Needed: the moving half of a 50 Hz AC magnet that closes a contactor, 100,000 a year. Heights are from the plane of the fixed outer poles when the magnet is shut; y is from the middle.

The fixed core is 16 mm deep in x. Its outer poles lie at y 20.5 to 28.5 on both sides; its middle pole spans y ±7 and stands 0.2 mm lower. Flux in the middle pole peaks at 1.34 T, and at 1.47 T on high supply. The moving half travels 5 mm and strikes the outer poles at each closing.

The coil former round the middle pole has a bore 18 mm in x and 16 in y; its top is at height 10.5. Above, a plastic carrier has its underside at 21.5 and two cheeks 16.4 mm apart, which span y ±6 and come down to 15.5. A steel strip, 5 x 0.8 mm, runs along x through the cheeks with its top face at 18.5. You hang on it, against 38 N of springs.

Alternating flux would heat solid iron, so this is a stack of 32 sheets of 0.5 mm M400-50A, 16 mm deep like the core it meets. The sheets are stamped to one E outline, riveted, and ground on all three poles in one plane. The 0.2 mm gap at the middle then comes from the core alone.

Poles match the core: 8, 14 and 8 mm. The yoke is also 8 mm. It carries half the middle pole's flux, so it peaks near 1.34 x 7 / 8 = 1.17 T.

The height is 21.4 mm, 0.1 mm short of the carrier, so the piece can rock on its strip and seat flat. The strip's slot is 5.2 x 1 mm with its top at 18.5, leaving 2.9 mm of steel above to carry the 38 N.

Five 2.6 mm holes take 2.5 mm rivets. The middle one is at 12.9, so its heads, 4.25 mm across and too proud for the bore, stay 0.3 mm above the coil former when shut.

The part in FreeCAD (millimetres):

```python
"""Armature, drawn with the magnet open: its pole faces are at z = 35, so a height from the pole plane when shut is z - 35."""

import FreeCAD as App
import Part
from FreeCAD import Vector

WALL = 2
PLAY = 0.2
BOTH = (1, -1)
STOP_Z = 58.5
STROKE = 5
STACK, YOKE, MID_LEG, LEG_Y, POLE_Z = 16, 8, 7, (20.5, 28.5), 30
PLATE_Z = STOP_Z - WALL
ARMATURE_Z = PLATE_Z - PLAY / 2  # the armature rocks on its retainer, and so seats flat
RIVET_D, RIVET_PLAY, RIVET_Y, POLE_RIVET = 2.5, 0.1, sum(LEG_Y) / 2, 5.5
ARMATURE_RIVETS = [(0, ARMATURE_Z - 8.5), *[(s * RIVET_Y, z) for z in (ARMATURE_Z - YOKE / 2, POLE_Z + STROKE + POLE_RIVET) for s in BOTH]]
RETAINER, RETAINER_Z, RETAINER_SLOT = (21.6, 5, 0.8), 52.7, (5.2, 1)


def mirrored(points):
    """A whole outline from its right half."""
    return points + [(-u, v) for u, v in reversed(points)]


def e_stack(back, pole, middle, rivets):
    """An E of sheets with its back, its outer poles and its middle pole at these heights."""
    yoke = back + (YOKE if pole > back else -YOKE)
    half = [(LEG_Y[1], back), (LEG_Y[1], pole), (LEG_Y[0], pole), (LEG_Y[0], yoke), (MID_LEG, yoke), (MID_LEG, middle)]
    points = [Vector(-STACK / 2, y, z) for y, z in mirrored(half)]
    stack = Part.Face(Part.makePolygon(points + points[:1])).extrude(Vector(STACK, 0, 0))
    holes = [
        Part.makeCylinder((RIVET_D + RIVET_PLAY) / 2, STACK, Vector(-STACK / 2, y, z), Vector(1, 0, 0))
        for y, z in rivets
    ]
    return stack.cut(holes)


stock = 0

armature = e_stack(ARMATURE_Z, POLE_Z + STROKE - stock, POLE_Z + STROKE - stock, ARMATURE_RIVETS)
slot_y, slot_z = RETAINER_SLOT
slot = Part.makeBox(STACK, slot_y, slot_z, Vector(-STACK / 2, -slot_y / 2, RETAINER_Z + RETAINER[2] - slot_z))
armature = armature.cut(slot)

result = armature
Part.show(result)
```
